Background: on a port vehicle, a long slot lies between the main frame's side and the boxes that carry the container's edge. Service staff step there, so it needs a cover.

- The slot is 245 mm wide, from the frame's side face to the boxes' back. Between the boxes, a neighbouring cover's edge stands 244 mm from the frame.
- Four level steel beams cross the slot, each 203 mm wide, with centres at 0, 627, 2,590 and 2,841 mm.
- The cover must bear on all four beams. It may be joined to them and to the frame, but not to the boxes.
- A foot puts 1 kN anywhere on it, including the outer edge between beams.
- It must not be slippery in rain.
- 240 are needed a year.

The hard case is a foot on the outer edge in the long bay between the second and third beams. There the cover is held only along the frame, so it acts as a shelf. If the load spreads over about 486 mm, 1 kN × 243 mm on 4.76 mm plate gives 132 MPa. At 3 mm it would be about 330 MPa, past the yield of S235, so 4.76 mm it is.

The plate is 2,955 × 243 mm. That reaches onto the first and last beams and leaves 1 mm to the neighbouring cover and 2 mm to the boxes. It stays flat, since the weld along the frame already holds it.

For grip, the turret press embosses three rows of 48 mm squares, 1.5 mm high, in a staggered pattern. A standard tool does that hit by hit, so no tool of the cover's own size is needed.

The part in build123d (millimetres):

```python
"""Beam cover, about the middle of its underside, which lies 1,421 mm from the first beam's centre; the frame is toward -y.
COVER_X, SPINE_HALF and OUT_IN are measured from the vehicle's middle."""

import math
from build123d import *

T5 = 4.76
SPINE_HALF = 545
CHEQUER = 65
CHEQUER_PAD = 48
CHEQUER_HIGH = 1.5
OUT_IN = 790
COVER_X = (2170, 5125)


def outline(points):
    """A face through (u, v) corners; (u, v, r) rounds that corner."""
    corners, spans = [Vector(*p[:2]) for p in points], []
    for k, (p, here) in enumerate(zip(points, corners)):
        back, on = (corners[k - 1] - here).normalized(), (corners[(k + 1) % len(points)] - here).normalized()
        if len(p) < 3:
            spans.append((here, None, here))
            continue
        half = math.acos(back.dot(on)) / 2
        reach = p[2] / math.tan(half)
        spans.append((here + back * reach, here + (back + on).normalized() * (p[2] / math.sin(half) - p[2]), here + on * reach))
    edges = []
    for (a, crown, b), (following, _, _) in zip(spans, spans[1:] + spans[:1]):
        if crown is not None:
            edges.append(Edge.make_three_point_arc(a, crown, b))
        if (following - b).length > 1e-6:
            edges.append(Edge.make_line(b, following))
    face = Face(Wire(edges))
    return face if face.normal_at().Z > 0 else -face


def oblong(w, h, r=None, at=(0, 0)):
    return outline([(at[0] + u * w / 2, at[1] + v * h / 2, *([r] if r else [])) for u, v in ((-1, -1), (1, -1), (1, 1), (-1, 1))])


def chequer(plane, t, length, rows, clear=(), wide=CHEQUER_PAD):
    columns, foot = int((length - 50) // CHEQUER), oblong(CHEQUER_PAD + 2 * CHEQUER_HIGH, wide + 2 * CHEQUER_HIGH)
    pad = Solid.make_loft([foot.outer_wire(), (Pos(0, 0, CHEQUER_HIGH) * oblong(CHEQUER_PAD, wide)).outer_wire()], True)
    cells = [((i - (columns - 1) / 2) * CHEQUER, (j - (rows - 1) / 2) * CHEQUER) for i in range(columns) for j in range(rows) if (i + j) % 2 == 0]
    cells = [(u, v) for u, v in cells if all(max(abs(u - x) - w / 2, abs(v - y) - h / 2) > 0.6 * CHEQUER for (x, y), (w, h) in clear)]
    add([plane * Pos(u, v) * pad for u, v in cells])
    add([plane * Pos(u, v, -t) * pad for u, v in cells], mode=Mode.SUBTRACT)


with BuildPart() as p:
    extrude(oblong(COVER_X[1] - COVER_X[0], OUT_IN - SPINE_HALF - 2), T5)
    chequer(Plane.XY.offset(T5), T5, COVER_X[1] - COVER_X[0], 3)

result = p.part
```
